When nobody is teaching the robot, its hand pendant rests on the control cabinet's roof, 734 mm above the floor. We need a rest for it there, 400 a year.

The pendant is round, 252 mm across and 62 thick, and weighs 1.4 kg. Its back is flat. Its lower side is cut flat 88 mm below the centre, 180 mm wide. A cable stem, 104 mm wide, sticks out another 36 mm from that flat, at 28 to 60 mm in front of the back.

The roof has two pilot holes for 4.2 mm tapping screws, 145 mm apart from front to rear. The front one is 72 mm behind the roof's front edge.

An operator standing 1.2 m off, eyes at 1.6 m, should read the screen. The pendant must lift out with one hand, without a catch. Expect welding dust and knocks.

With no catch allowed, the pendant's own weight has to hold it. I make a trough of 2 mm DC01, laser cut and bent, with two upright cheeks. Each cheek has a notch with two edges at right angles, one for the flat underside and one for the back.

The back leans at 58 degrees from level, so the screen faces 32 degrees upward, toward eyes 770 mm higher at 1.2 m. The centre of mass then lies behind the lower ledge, and the pendant leans into the notch.

The cheeks are 152 mm apart outside, within the 180 mm flat, and the 104 mm stem hangs between them, just under 2 mm above the stand's own floor. The ledge is 46 mm long. A front wall 40 mm high closes the trough below the cable.

Two 4.6 mm holes in the floor, 145 mm apart, take the tapping screws. The sheet is powder-coated.

The model, in build123d:

```python
"""Pendant stand. Two cheeks, notched for the pendant's back and sole, and a front wall.

Drawn in its place on the cabinet: x runs from front to rear, with the roof's front edge at x = -922, and z is the height above the floor.
"""

import math
from typing import NamedTuple
from build123d import *

WAYS = {"+X": (1, 0, 0), "-X": (-1, 0, 0), "+Y": (0, 1, 0), "-Y": (0, -1, 0), "+Z": (0, 0, 1), "-Z": (0, 0, -1)}


def point(axis, level, u=0, v=0):
    """At that level along the axis; u and v are the other two coordinates, in the order x, y, z."""
    xyz = [u, v]
    xyz.insert("XYZ".index(axis[-1]), level)
    return Vector(*xyz)


def face(way, level, at=(0, 0)):
    return Plane(point(way, level, *at), x_dir=WAYS["+Y" if way[1] == "X" else "+X"], z_dir=WAYS[way])


def spots(way, level, points):
    return [face(way, level, p) for p in points]


def polar(r, angle, at=(0, 0)):
    return at[0] + r * math.cos(math.radians(angle)), at[1] + r * math.sin(math.radians(angle))


def outline(points, place, inset=0.0):
    """A closed wire through (u, v) or (u, v, corner radius), moved inward by inset; place(u, v) gives the point in space."""
    flat = [Vector(p[0], p[1]) for p in points]
    hand = math.copysign(1, sum(a.cross(b).Z for a, b in zip(flat, flat[1:] + flat[:1])))
    turns = []
    for k, p in enumerate(points):
        come, go = (flat[k] - flat[k - 1]).normalized(), (flat[(k + 1) % len(flat)] - flat[k]).normalized()
        bend = math.atan2(come.cross(go).Z, come.dot(go))
        left = Vector(-(come + go).Y, (come + go).X).normalized()
        corner = flat[k] + left * (hand * inset / math.cos(bend / 2))
        r = max(p[2] - inset * hand * math.copysign(1, bend), 0.5) if len(p) > 2 and p[2] else 0
        back = r * math.tan(abs(bend) / 2)
        crown = corner + left * math.copysign(r / math.cos(bend / 2) - r, bend)
        turns.append([place(q.X, q.Y) for q in (corner - come * back, crown, corner + go * back)])
    edges = []
    for (a, b, c), (d, _, _) in zip(turns, turns[1:] + turns[:1]):
        edges += [Edge.make_three_point_arc(a, b, c)] if (a - c).length > 1e-6 else []
        edges += [Edge.make_line(c, d)] if (c - d).length > 1e-6 else []
    return Wire(edges)


def sketch(axis, level, points, inset=0.0):
    return Face(outline(points, lambda u, v: point(axis, level, u, v), inset))


def prism(axis, points, a, b):
    return Solid.extrude(sketch(axis, a, points), point(axis, b - a))


def spun(axis, profile, at=(0, 0)):
    """The profile (radius, place along the axis, corner radius) revolved about the axis."""
    half = outline(profile, lambda r, s: point(axis, s, *polar(r, 233, at)))
    return Solid.revolve(Face(half), 360, Axis(point(axis, 0, *at), WAYS["+" + axis]))


def cut(*tools):
    add(list(tools), mode=Mode.SUBTRACT)


PITCH = {3: 0.5, 4: 0.7, 5: 0.8, 6: 1.0, 8: 1.25, 10: 1.5, 12: 1.75, 16: 2.0, 20: 2.5}
CLEARANCE = {3: 3.4, 4: 4.5, 5: 5.5, 6: 6.6, 8: 9, 10: 11, 12: 13.5, 16: 18}
COUNTERBORE = {3: 6.5, 4: 8, 5: 10, 6: 11, 8: 15, 10: 18, 12: 20}
DRILL_POINT = 0.182


def peg(place, d, a, b):
    return Solid.make_cylinder(d / 2, b - a, place.offset(a))


class Holes(NamedTuple):
    """Drilled holes, down from their places. thread: tapped so deep, d being the thread's size. sink: counterbore (diameter, depth)."""
    name: str
    places: list
    d: float
    depth: float
    thread: float = 0
    sink: tuple = ()
    ream: bool = False
    above: float = 0  # metal may stand so far above the places
    blind: bool = False
    point: float = DRILL_POINT

    @property
    def drill(self):
        return round(self.d - PITCH[self.d], 2) if self.thread else self.d

    def tools(self):
        steps = [(self.sink[0], -self.sink[1])] if self.sink else []
        steps += [(self.d, -min(self.thread, self.depth))] if self.thread else []
        steps += [(self.drill, -self.depth)] if self.thread < self.depth else []
        tops = [self.above, *(z for _, z in steps)]
        tool = spun("Z", [(0, self.above), *((d / 2, s) for (d, z), top in zip(steps, tops) for s in (top, z)), (0, -self.depth - self.point * self.drill)])
        return [tool.moved(p.location) for p in self.places]


class Screws(NamedTuple):
    """A screwed joint. places lie on the face that is tapped and look toward the heads; grip is what the screws clamp."""
    places: list
    size: float
    length: float
    grip: float
    kind: str = "ISO4762"
    washer: tuple = (0, 0)  # diameter and thickness of what lies under each head

    @property
    def engaged(self):
        return self.length - self.grip - self.washer[1]

    @property
    def standard(self):
        return f"{self.kind} {'' if self.kind == 'TAPPING' else 'M'}{self.size:g}x{self.length:g}"

    def seen_from(self, place):
        """The same joint in the coordinates of a piece that stands at that place."""
        return self._replace(places=[Plane(place.location.inverse() * p.location) for p in self.places])

    def tapped(self, name, through=0):
        thread = math.ceil(self.engaged + 1.5 * PITCH[self.size] + 0.3)
        if through:
            return Holes(name, self.places, self.size, through, through)
        return Holes(name, self.places, self.size, thread + math.ceil(1.5 * PITCH[self.size] + 0.4), thread)

    def clear(self, name="", sunk=0, above=0):
        """Clearance holes from the heads' side, with counterbores `sunk` deep."""
        return Holes(name, [p.offset(self.grip + sunk) for p in self.places], CLEARANCE[self.size], self.grip + sunk,
                     sink=(max(COUNTERBORE[self.size], self.washer[0] + 1), sunk) if sunk else (), above=above)

    def clear_from_behind(self, name, start=0):
        return Holes(name, [Plane(p.offset(start).origin, p.x_dir, -p.z_dir) for p in self.places], CLEARANCE[self.size], self.grip - start)

    def pegs(self, d=None, a=0, b=None):
        """Plain through holes in sheet or in a bought part."""
        return [peg(p, d or CLEARANCE[self.size], a - 0.01, (self.grip if b is None else b) + 0.01) for p in self.places]

    def sockets(self):
        """Tapped holes in a bought part."""
        return [peg(p, self.size, -self.engaged - 3, 0) for p in self.places]

    def threads(self):
        return [{"male": False, "d": self.size, "pitch": PITCH[self.size], "from": tuple(p.origin), "to": tuple(p.offset(-self.engaged - 3).origin)} for p in self.places]


def bent(axis, path, t, r, a, b):
    """Sheet from a to b along the axis. The path is one face of it, the metal lies to its left, and every bend has the inner radius r."""
    p = [Vector(*q) for q in path]
    ways = [(v - u).normalized() for u, v in zip(p, p[1:])]
    near, far = [], []
    for q, come, go in zip(p, [ways[0], *ways], [*ways, ways[-1]]):
        turn = math.atan2(come.cross(go).Z, come.dot(go))
        across = q + Vector(-(come + go).Y, (come + go).X).normalized() * (t / math.cos(turn / 2))
        near.append((q.X, q.Y, (r + t * (turn > 0)) * bool(turn)))
        far.append((across.X, across.Y, (r + t * (turn < 0)) * bool(turn)))
    return prism(axis, near + far[::-1], a, b)


CAB_Z = (155, 734)
STAND, STAND_T = (260, 76), 2  # middle and half width
STAND_SCREWS = Screws(spots("+Z", CAB_Z[1], [(-850, STAND[0]), (-705, STAND[0])]), 4.2, 9.5, 2, "TAPPING")
PENDANT_AT = Plane((-732, STAND[0], 828), x_dir=(0, -1, 0), z_dir=(-math.sin(math.radians(58)), 0, math.cos(math.radians(58))))  # the middle of its back
PENDANT_SOLE = -88

low, (y, half), t = CAB_Z[1], STAND, STAND_T
notch = [PENDANT_AT.from_local_coords((0, v, w)) for v, w in ((PENDANT_SOLE, 46), (PENDANT_SOLE, 0), (4, 0))]
cheek = [(-890, low - 1), (-890, low + 40, 4), *((p.X, p.Z, r) for p, r in zip(notch, (4, 0, 4))), (-683, low + 86, 6), (-676, low + 12), (-676, low - 1)]
with BuildPart() as piece:
    add(bent("X", [(y - half, low + 120), (y - half, low), (y + half, low), (y + half, low + 120)], t, t, -890, -676))
    add(prism("Y", cheek, y - half - 1, y + half + 1), mode=Mode.INTERSECT)
    add(bent("Y", [(-895, low + 40), (-895, low), (-880, low)], t, t, y - half + 5, y + half - 5))
    cut(*STAND_SCREWS.pegs(4.6))

result = piece.part
```
